Each moving table of a screwdriving machine drags an energy chain alongside it. This part ties the chain's last link to the table.

Put the datum on the table's side face, at its lower edge: x outward, y along the travel, z up. The table is 10 mm thick, with two M4 threads in that face at y = ±8, z = 5. The end link is 34 mm wide and centred at x = 35. Its top face lies at z = 41, with two holes for M3 at y = ±6. A fixed arm passes overhead at z = 50, so everything, screw heads included, stays below that.

The table runs at 600 mm/s. It stops hardest when it hits its buffers with only an empty fixture on it, at about 186 m/s², and the 0.1 kg chain then pulls with some 19 N along y. We build 400 a year, for use indoors.

Two faces at right angles, one upright on the table and one level on the link: that is a single fold. It is laser-cut from 3 mm DC01, folded to a 3 mm inside radius and powder coated.

The upright leg takes the two M4 screws. The level shelf lies on top of the link and reaches x = 52, so it covers the link's full width. Its top is at z = 44, which leaves 6 mm to the arm, enough for low screw heads.

The part is 28 mm wide along the travel, so the chain's pull bends both legs in their stiff plane. At the table's screws, 19 N x 36 mm on 28 x 3 mm less the two holes gives under 3 MPa, and the twist of 19 N x 35 mm adds some 12 MPa. Strength therefore doesn't settle the thickness; 3 mm simply keeps the shelf steady without a rib or second fold.

The model, in FreeCAD:

```python
"""Y chain bracket."""

import math
import FreeCAD as App
import Part
from FreeCAD import Vector

SIDES = (-1, 1)
CLEARANCE = {3: 3.4, 4: 4.5, 5: 5.5, 6: 6.6, 8: 9}
DECK = 162
TABLE_X = 162
TABLE_HALF = 58
TABLE_Z = 185
Y_CHAIN = (34, 18, 23, 15, 6)
Y_CHAIN_X = 255
CHAIN_HOLES = (7, 19)
Y_BRACKET_T = 3

BRACKET_PITCH = 8


def y_chain_bracket():
    """The leg lies flat: x along the table, y up from the table's underside."""
    t = Y_BRACKET_T
    root = DECK + Y_CHAIN[1] + 2 * Y_CHAIN[2] - TABLE_Z - t
    shelf = Y_CHAIN_X - TABLE_X - TABLE_HALF
    top = shelf + Y_CHAIN[0] / 2
    inner, outer = t, 2 * t  # bend radii

    def at(y, z):
        return Vector(-14, y, z)

    def bend(radius):
        middle = radius * math.sqrt(0.5)
        return Part.Arc(
            at(root, outer - radius),
            at(root + middle, outer - middle),
            at(root + radius, outer),
        ).toShape()

    profile = Part.Wire([
        Part.makeLine(at(-1, 0), at(root, 0)),
        bend(outer),
        Part.makeLine(at(root + outer, outer), at(root + outer, top)),
        Part.makeLine(at(root + outer, top), at(root + inner, top)),
        Part.makeLine(at(root + inner, top), at(root + inner, outer)),
        bend(inner),
        Part.makeLine(at(root, t), at(-1, t)),
        Part.makeLine(at(-1, t), at(-1, 0)),
    ])
    bracket = Part.Face(profile).extrude(Vector(28, 0, 0))

    # The corners at both ends are the only edges as long as the sheet is thick
    corners = [e for e in bracket.Edges if abs(e.Length - t) < 1e-6]
    bracket = bracket.makeFillet(2, corners)

    holes = []
    for s in SIDES:
        holes.append(Part.makeCylinder(
            CLEARANCE[4] / 2, t + 2, Vector(s * BRACKET_PITCH, 5, -1)))
        holes.append(Part.makeCylinder(
            CLEARANCE[3] / 2, t + 2,
            Vector(s * (CHAIN_HOLES[1] - CHAIN_HOLES[0]) / 2, root + inner - 1, shelf),
            Vector(0, 1, 0)))
    return bracket.cut(holes)


result = y_chain_bracket()
Part.show(result)
```
